In a drone's nose, two bars, plus and minus, share out the battery's current to five plugs. Datum: the middle plug's centre, x sideways, y to the tail.

- The plugs stand at x 0, ±24 and ±56. Each has two 4.5 mm pins, at y ±5.5, one per pole, soldered through the bars.
- The bars' centre lines are at y ±8.5.
- The battery's leads come from the tail side and end in M5 lugs 14 mm wide, at (76, 8.5) and (98, -8.5).
- Locating pegs, 5.4 mm across, stand at (-98, 8.5) and (-76, -8.5).
- The current is 106 A steadily and about 340 A for seconds, at up to 58.8 V.
- The bars are potted in resin, so heat leaves slowly.
- 40,000 a year.

Heat is the concern inside resin, so the bar is copper, 14 × 3 mm. At 106 A that is 2.5 A/mm², and 4.2 A/mm² beside the lug's hole. Over the 154 mm to the farthest plug the loss stays under 0.8 W. The bar is blanked from strip and left bare, because the resin keeps corrosion off.

The plugs lie symmetrically, and the lug and peg places of one pole are those of the other turned half round. One stamping, laid end for end, therefore serves both poles. It is 190 mm long, with 5.5 mm holes at 76 and -98 mm, for lug and peg, and five 4.6 mm holes for the pins. These sit 3 mm off the centre line, because the pins are 11 mm apart and the bars 17 mm. That leaves 3 mm between the poles.

The tail-side bar ends at 84 mm. The other pole's lug, at 98 mm, passes that end with 7 mm to spare and crosses no live metal.

The model, in build123d:

```python
"""Busbar, as it lies on the tail side. Its y starts from its own centre line, 8.5 mm to the tail of the middle plug's centre."""

from functools import cache
from build123d import *

SIDES = (1, -1)
FRONT_PORTS = (56, 24)  # to a front arm and a rear arm
BAR_PITCH = 17
BAR_W = 14
BAR_T = 3
BAR_HOLES = (76, -98)  # one bar lies end for end, so that neither lug crosses the other pole
BAR_END = 8
PLUG_X = [s * x for x in FRONT_PORTS for s in SIDES] + [0]
PLUG_PITCH = 11
PLUG_PIN = 4.5
CLEAR = {3: 3.4, 4: 4.5, 5: 5.5, 6: 6.6, 8: 9}


def outline(points, plane=Plane.XY):
    """A polygon on a plane; a third number rounds that corner."""
    if sum(a[0] * b[1] - a[1] * b[0] for a, b in zip(points, points[1:] + points[:1])) < 0:
        points = points[::-1]
    face = Face(Wire.make_polygon([p[:2] for p in points]))
    for p in points:
        if len(p) > 2 and p[2] > 0:
            face = face.fillet_2d(p[2], [face.vertices().sort_by_distance((p[0], p[1], 0))[0]])
    return plane * face


def rectangle(x0, y0, x1, y1, r=0):
    return [(x0, y0, r), (x1, y0, r), (x1, y1, r), (x0, y1, r)]


BAR_PINS, PIN_HOLE = [(x, (PLUG_PITCH - BAR_PITCH) / 2) for x in PLUG_X], PLUG_PIN + 0.1


@cache
def make_busbar():
    with BuildPart() as part:
        with BuildSketch():
            add(outline(rectangle(BAR_HOLES[1] - BAR_END, -BAR_W / 2, BAR_HOLES[0] + BAR_END, BAR_W / 2, 2)))
            with Locations([(x, 0) for x in BAR_HOLES]):
                Circle(CLEAR[5] / 2, mode=Mode.SUBTRACT)
            with Locations(BAR_PINS):
                Circle(PIN_HOLE / 2, mode=Mode.SUBTRACT)
        extrude(amount=BAR_T)
    return part.part


result = make_busbar()
```
